- In the little finger of a robot hand, this part bends the last joint when the middle joint bends.
- It joins two parallel hardened pins, each 2 mm across, with centres 17.0 mm apart. The first pin is the datum.
- It runs in slots 2.0 mm wide at both ends, and turns on both pins.
- Obstacles in the slots: a 3 mm pivot whose axis is 3.8 mm from the datum pin, and a 2.5 mm pin whose axis is 4.3 mm from the second pin. With the finger straight, the line between the two link pins passes 3.0 mm from the axis of that 2.5 mm pin.
- Force: up to 210 N, pull or push, when the fingertip is knocked with 40 N.
- Dry indoor air, a little grease.
- Quantity: 200 a year.

The force changes sign, so this has to be a stiff strut. A flat link of 301 spring stainless does it: laser-cut, with the eyes reamed afterwards because a cut edge is no bearing.

Sheet of 1.5 mm leaves 0.25 mm on each side in the slot. The eyes are 3.4 mm across with 2.03 mm bores. Round the first pin that clears the 3 mm pivot by 3.8 − 1.7 − 1.5 = 0.6 mm. The shank is 2.4 mm wide and passes the other hinge pin with 3.0 − 1.2 − 1.25 = 0.55 mm to spare. Radii of 2 mm blend it into the eyes.

The eye is the weakest section: (3.4 − 2.03) × 1.5 = 2.1 mm², so 210 N makes about 100 MPa. Over 17 mm the shank would yield before it buckles, so it can stay straight.

CAD program (CadQuery, mm):

```python
"""Short tip link."""

import math
import cadquery as cq

RUN = 0.03
LINK_T, LINK_W, EYE_R = 1.5, 2.4, 1.7
PIN_D = 2
TIP_ANCHOR, TIP_PIN = (3.8, 88), (4.3, 146)
SHORT_MIDDLE, SHORT_REST = 18, (7, 3, 2)


def spot(pin, turn=0):
    angle = math.radians(pin[1] + turn)
    return pin[0] * complex(math.cos(angle), math.sin(angle))


def link_length(anchor, length, pin, rest, next_rest):
    """Between the eyes of the crossed link in a segment of that length, to a tenth."""
    return round(abs(1j * length + spot(pin, next_rest) - spot(anchor, -rest)), 1)


def link(length, eye, bore):
    centres = [(0, 0), (length, 0)]
    eyes = cq.Workplane("XY").pushPoints(centres).circle(eye).extrude(LINK_T / 2, both=True)
    return (
        cq.Workplane("XY")
        .box(length, LINK_W, LINK_T, centered=(False, True, True))
        .union(eyes)
        .edges("|Z")
        .filter(lambda e: abs(abs(e.Center().y) - LINK_W / 2) < 0.01)
        .fillet(2)
        .faces(">Z")
        .workplane(origin=(0, 0, 0))
        .pushPoints(centres)
        .hole(bore)
    )


result = link(link_length(TIP_ANCHOR, SHORT_MIDDLE, TIP_PIN, *SHORT_REST[1:]), EYE_R, PIN_D + RUN)
```
